- A grip at the side of a robot's upright, for pushing and steering it by hand, often in work gloves.
- Datum: the upright's flat side face. Both ends meet it squarely, one above the other, 190 mm between centres.
- Each end takes a stainless plug, 20.8 mm across and 15 mm deep, which is welded in and carries the fixing.
- Allow a hand 120 mm of straight grip and 60 mm behind it.
- The robot's flank is 182 mm out from the face; nothing may pass it.
- 200 N horizontally, in the worst case all at one end of the grip.
- Wiped with disinfectant daily. 400 a year.

The shape is a plain bow, so it is one tube bent twice on a mandrel: 304 stainless, 25 mm across with a 2 mm wall. The 21 mm bore takes the plugs, and 25 mm fills a gloved hand. Stainless welds to the plugs and stands up to disinfectant where the coating is chipped.

The grip's centre line stands 92 mm out. This leaves about 80 mm behind it for the hand, and its outside at 104.5 mm is well inside the flank. The bends have a 25 mm radius on the centre line. They leave 140 mm straight between them; a 40 mm radius would leave only 110.

With all 200 N at one end, 92 mm from the face, a leg is bent with 18.4 N m. The tube's section modulus is 770 mm³, so that is 24 MPa.

The plugs close the tube at both ends, so a 3 mm hole under the lower leg, 25 mm from its end, lets hot air out during welding.

CAD program (CadQuery, mm):

```python
"""Handle."""

import cadquery as cq

HANDLE_D = 25
HANDLE_OUT = 92
HANDLE_SPAN = 190
HANDLE_R = 25  # the tightest mandrel bend
HANDLE_WALL = 2
HANDLE_VENT = (3, 25)

half = HANDLE_SPAN / 2
path = (
    cq.Workplane("XZ")
    .moveTo(0, -half)
    .lineTo(HANDLE_OUT - HANDLE_R, -half)
    .tangentArcPoint((HANDLE_R, HANDLE_R))
    .lineTo(HANDLE_OUT, half - HANDLE_R)
    .tangentArcPoint((-HANDLE_R, HANDLE_R))
    .lineTo(0, half)
    .wire()
)
handle = (
    cq.Workplane("YZ", origin=(0, 0, -half))
    .circle(HANDLE_D / 2)
    .circle(HANDLE_D / 2 - HANDLE_WALL)
    .sweep(path)
)
vent = (  # vents the tube while its plugs are welded
    cq.Workplane("XY", origin=(HANDLE_VENT[1], 0, -half - HANDLE_D / 2))
    .circle(HANDLE_VENT[0] / 2)
    .extrude(2 * HANDLE_WALL, both=True)
)

result = handle.cut(vent)
```
